In the middle of a folding antenna's hub, one post guides a sliding ring, carries a gear and supports a dish. Heights count from the hub's face.
- Hub below, dish above at 100.8 mm: each has four M4 screws on a 28 mm circle.
- The gear's ball bearing, 45 x 58 x 7 mm, sits from 3 to 10 mm. A 2 mm spacer and a circlip for a 45 mm shaft, 1.75 mm thick, hold it. All go on from above.
- The ring's bronze bush has a 40 mm bore and is 30 mm long. Its lower end travels from 25 to 67 mm, and may overrun by 3 mm.
- The bush runs dry in vacuum, through changes of 60 K.
- Side load from the ring: 400 N at launch.
- One a year.

Everything goes on from above, so the diameters step down upward: a 48 mm shoulder, the 45 mm bearing seat, then the 40 mm guide. The bearing passes the guide freely. Below that the post is 45.02 mm across, and the bearing is a light press down to its shoulder. The circlip groove begins at 12 mm, right above bearing and spacer.

The guide starts at 21.7 mm, so the bush stops 3.5 mm short of the step. It is 39.94 mm across. Aluminium grows more than bronze, but over 60 K that takes only about 0.01 mm of the 0.06 mm play.

On bare aluminium, dry bronze can gall in vacuum and jam the ring. So the guide is turned to 39.89 mm, hard anodised 0.03 mm thick (half of that is growth) and coated with 0.01 mm of bonded molybdenum disulphide, which brings it to 39.94 mm. All else is masked, so that bearing seat and threads keep their size.

Stress hardly matters: 400 N at 40 mm gives under 3 MPa. So I bore the post out to 18 mm, which saves about 70 g and still leaves 3 mm inside the M4 threads. Seat, groove and guide are turned from 6061-T6 in one chucking, so that gear and ring share an axis.

CAD program (build123d, mm):

```python
"""Guide post."""

import math
from collections import namedtuple
from itertools import groupby
from build123d import *

SEAT_PRESS = 0.01
FOCAL = 1100
VERTEX_Z = 1250
CENTRE_T = 1.5
CENTRE_FLAT_R = 36
CENTRE_SCREW_R = 14
FOLD = 78
LEVER = 26
HUB_Z = 1140
HUB_T = 8
HUB_FACE = HUB_Z + HUB_T
OVERRUN = 3  # how far the ring may run on past the top of its travel
STROKE = 2 * LEVER * math.tan(math.radians(FOLD / 2))
GEAR_Z = HUB_FACE + 3
SENSOR_GAPS = (1, 3)
SUN_BEARING = (45, 58, 7)
POST_CLIP = (42.5, 51, 1.75, 6.7)
POST_SPACER = (45.1, 49, 2)
POST_D = 40
POST_BORE = 18
BUSH_L = 30
BUSH_PLAY = 0.06  # over the finished guide, which is turned 0.05 smaller to make room for hard anodising and dry film


def sin(a):
    return math.sin(math.radians(a))


def cos(a):
    return math.cos(math.radians(a))


def polar(r, a):
    return (r * cos(a), r * sin(a))


def circle_of(r, count, start=0):
    return [polar(r, start + k * 360 / count) for k in range(count)]


def turned(profile):
    """A half section (r, z) revolved about Z."""
    with BuildPart() as part:
        with BuildSketch(Plane.XZ):
            Polygon(*profile, align=None)
        revolve(axis=Axis.Z)
    return part.part


def slope(r):
    return math.degrees(math.atan(r / (2 * FOCAL)))


def behind(r, depth):
    """The point that lies depth behind the paraboloid, along its normal at r."""
    return (r + depth * sin(slope(r)), VERTEX_Z + r * r / (4 * FOCAL) - depth * cos(slope(r)))


Bore = namedtuple("Bore", "at along d depth kind")
UP, DOWN = (0, 0, 1), (0, 0, -1)


def bores(points, z, along, d, depth, kind="drill"):
    """Holes along Z; kind is drill, well (wider, over another hole), tap or fine (d is the thread), ream or sink (d is the countersunk screw)."""
    return [Bore((x, y, z), along, d, depth, kind) for x, y in points]


def drill(holes):
    """Cuts the holes from the part that is being built."""
    for (d, depth, kind), same in groupby(holes, key=lambda hole: hole[2:]):
        r, head = (CLEAR[d] / 2, 1.12 * d + 0.1) if kind == "sink" else (d / 2, d / 2)
        cutter = turned([(0, 0), (head, 0), *([(r, head - r)] if kind == "sink" else []), (r, depth), (0, depth)])
        with Locations(*[Plane(hole.at, z_dir=hole.along) for hole in same]):
            add(cutter, mode=Mode.SUBTRACT)


CLEAR = {3: 3.4, 4: 4.5, 5: 5.5, 6: 6.6, 6.35: 7.1, 8: 9, 10: 11, 12: 13.5, 16: 17.5}
CENTRE_SCREWS = circle_of(CENTRE_SCREW_R, 4, 45)
CENTRE_FLAT_Z = behind(CENTRE_FLAT_R, 0)[1]
POST_TOP = CENTRE_FLAT_Z - CENTRE_T
BUSH_TOP, POST_SEAT_R = POST_TOP - OVERRUN - 0.5, SUN_BEARING[0] / 2 + SEAT_PRESS
POST_L, POST_STOP = POST_TOP - HUB_FACE, BUSH_TOP - BUSH_L - STROKE - SENSOR_GAPS[1] - 0.5 - HUB_FACE
POST_GROOVE = [GEAR_Z - HUB_FACE + SUN_BEARING[2] + POST_SPACER[2] + z for z in (0, POST_CLIP[2] + 0.1)]
POST_PROFILE = [(POST_BORE / 2, 0), (24, 0), (24, GEAR_Z - HUB_FACE), (POST_SEAT_R, GEAR_Z - HUB_FACE), (POST_SEAT_R, POST_GROOVE[0]), (POST_CLIP[0] / 2, POST_GROOVE[0]),
                (POST_CLIP[0] / 2, POST_GROOVE[1]), (POST_SEAT_R, POST_GROOVE[1]), (POST_SEAT_R, POST_STOP - 0.5), (POST_SEAT_R - 0.5, POST_STOP),
                ((POST_D - BUSH_PLAY) / 2, POST_STOP), ((POST_D - BUSH_PLAY) / 2, POST_L - 0.5), ((POST_D - BUSH_PLAY) / 2 - 0.5, POST_L), (POST_BORE / 2, POST_L)]
POST_HOLES = bores(CENTRE_SCREWS, 0, UP, 4, 14, "tap") + bores(CENTRE_SCREWS, POST_L, DOWN, 4, 14, "tap")

with BuildPart() as post:
    add(turned(POST_PROFILE))
    drill(POST_HOLES)

result = post.part
```
